- Frames the left and upper left of a dispenser's working chamber, and holds the front of a brush bracket.
- Datum: x and z from the wheel's axis, y from the base's front.
- It slides in from the front, through the opening of a guard plate (y = 8 to 10), as far as a rear plate (y = 580). The opening leaves 2.2 mm outside the liner's outer face for nuts and screw heads.
- Fixings: guard, M4 at x = -225, z = 20, and an angle under the liner with an M3 screw at x = -61, y = 22; rear plate, M4 at x = -59, z = 194.
- The bracket's M5 knob: 143.5° from +x, y = 22. The liner's inner face there is 195.5 mm from the axis.
- From y = 32 rearward the brushes need the left side clear, to 30 mm above the bracket's upper edge, which is 32 mm up the slope from the knob's line.
- A lifting head needs |x| < 31 free from y = 70 to 561, at z = 209; its tube and lead need |x| < 68 free from y = 178 to 535.
- Valve tips sweep a radius of 234 mm.
- 300 a year.

The front must look closed while most of the left side stays open for the brushes. So the full profile exists only as a rim, from y = 10.5 to 32. Behind it I cut everything away below a line 62 mm up the slope, and a roof strip runs on to y = 577 as the tie to the rear plate.

It is one piece of 1.5 mm aluminium 5052, laser-cut, folded and powder-coated. Four bends follow the chamber, and its outermost corner is 222 mm from the axis, 12 mm inside the valve tips.

Two tabs are folded from the same sheet. The front one turns outward over the guard and is screwed from the front. The rear one turns toward the axis and has a clinch nut, so its screw comes from behind. Another clinch nut takes the brush knob, as nobody can hold a nut there.

A notch to x = -68 lets tube and lead rise with the head. It leaves a strip about 70 mm wide, stiffened by its bends.

The part in CadQuery (millimetres):

```python
"""Left liner."""

import math
import cadquery as cq

Z = cq.Vector(0, 0, 1)


def polar(radius, degrees):
    return radius * math.cos(math.radians(degrees)), radius * math.sin(math.radians(degrees))


def tangent(radius, degrees, along):
    """A point on the tangent to a circle, so far anticlockwise from where it touches."""
    (x, z), (u, v) = polar(radius, degrees), polar(along, degrees + 90)
    return x + u, z + v


def at(x, y, z, out):
    """The place of a fastener: under its head, which looks along out."""
    return cq.Plane(origin=(x, y, z), normal=out)


SHEET = 1.5
PLATE = 2
M3_CLEAR = 3.4
M4_CLEAR = 4.5
M4_CLINCH, M5_CLINCH = 5.4, 6.4  # self-clinching nuts: shank
BASE_D = 590
GUARD_Y = 8
REAR_Y = BASE_D - GUARD_Y - PLATE
DIAGONAL, DIAGONAL_R = 143.5, 197  # the slanted side of the guard's opening, and the last brush
LINER_Z, SLOT_X, LINER_X = 209, 38, 210
LINER_KNEE = (-LINER_X, (DIAGONAL_R + polar(LINER_X, DIAGONAL)[0]) / math.sin(math.radians(DIAGONAL)))
LEFT_LINER = [(-SLOT_X, LINER_Z), (-76, LINER_Z), tangent(DIAGONAL_R, DIAGONAL, -78), LINER_KNEE, (-LINER_X, -8), (-195, -42)]
CLEAT_X = 61
CLEAT_SCREW_Y = 22
TAB_H = 22
TAB_R = 3
SIDE_CLEAT_HOLE = 15
BRUSH_R = DIAGONAL_R - 2 * SHEET
TOP_KNOB_Y = 22
LINER_RIM, LINER_EDGE, LINER_NOTCH = 32, -62, (68, (178, 535))  # behind the rim the liner leaves room to draw the brushes; the head's tube and lead rise through the notches

CLEAT_SCREW = at(-CLEAT_X, CLEAT_SCREW_Y, LINER_Z, (0, 0, 1))
TAB_SCREW = at(-LINER_X - SIDE_CLEAT_HOLE, GUARD_Y - SHEET, 20, (0, -1, 0))
REAR_LINER_SCREW = at(-59, REAR_Y + PLATE, 194, (0, 1, 0))
knob_x, knob_z = polar(BRUSH_R, DIAGONAL)
TOP_KNOB = at(knob_x, TOP_KNOB_Y, knob_z, (-knob_x, 0, -knob_z))


def front(y):
    """A workplane for sketches in x and z."""
    return cq.Workplane("XZ", origin=(0, y, 0))


def folded(points, t):
    """The section of a folded sheet: its outer face follows the points, which turn left, and the metal lies to their left."""
    path = [cq.Vector(*p) for p in points]
    ways = [(b - a).normalized() for a, b in zip(path, path[1:])]
    lefts = [Z.cross(w) for w in ways]
    other = [p + (a + b) * (t / (1 + a.dot(b))) for p, a, b in zip(path, lefts[:1] + lefts, lefts + lefts[-1:])]
    sketch = cq.Sketch().polygon([*path, *other[::-1], path[0]])
    for outside, inside in zip(path[1:-1], other[1:-1]):
        sketch = sketch.vertices(cq.selectors.NearestToPointSelector(inside.toTuple())).fillet(t).reset()
        sketch = sketch.vertices(cq.selectors.NearestToPointSelector(outside.toTuple())).fillet(2 * t).reset()
    return sketch


def hole(place, d, depth=8, above=1):
    """The drill for a hole under a fastener's head."""
    return cq.Workplane(place).workplane(offset=above).circle(d / 2).extrude(-(depth + above))


def liner_tab(point, normal, width, rear=False):
    """A tab on a liner's outer face at point: in front it folds out over the guard, at the rear in toward the axis."""
    u, v = polar(1, normal)
    plane = cq.Plane(origin=(point[0], 0, point[1]), xDir=(u, 0, v), normal=(-v, 0, u))
    path = [(0, REAR_Y - 10), (0, REAR_Y), (-25, REAR_Y)] if rear else [(-SHEET, GUARD_Y + 10), (-SHEET, GUARD_Y - SHEET), (TAB_H, GUARD_Y - SHEET)]
    return cq.Workplane(plane).placeSketch(folded(path, SHEET)).extrude(width / 2, both=True)


LINER_YS = (GUARD_Y + PLATE + 0.5, REAR_Y - 2 * SHEET)


def liner_notch():
    half, (start, end) = LINER_NOTCH
    return (
        cq.Workplane("XY", origin=(0, (start + end) / 2, LINER_Z))
        .rect(2 * half, end - start)
        .extrude(2 * SHEET, both=True)
        .edges("|Z")
        .fillet(8)
    )


liner = front(LINER_YS[0]).placeSketch(folded(LEFT_LINER, SHEET)).extrude(-(LINER_YS[1] - LINER_YS[0]))

# the brushes stand here
brush_room = (
    front(LINER_RIM)
    .polyline([(0, -100), tangent(100, DIAGONAL, LINER_EDGE), tangent(300, DIAGONAL, LINER_EDGE), (-300, -100)])
    .close()
    .extrude(-BASE_D)
)

result = (
    liner
    .cut(brush_room)
    .cut(liner_notch())
    .union(liner_tab((-57, LINER_Z), 90, 24, rear=True))
    .union(liner_tab((-LINER_X, TAB_SCREW.origin.z), 180, 32))
    .edges("|Y")
    .edges("<X")
    .fillet(TAB_R)
    .cut(hole(TAB_SCREW, M4_CLEAR))
    .cut(hole(CLEAT_SCREW, M3_CLEAR))
    .cut(hole(REAR_LINER_SCREW, M4_CLINCH))
    .cut(hole(TOP_KNOB, M5_CLINCH))
)
```
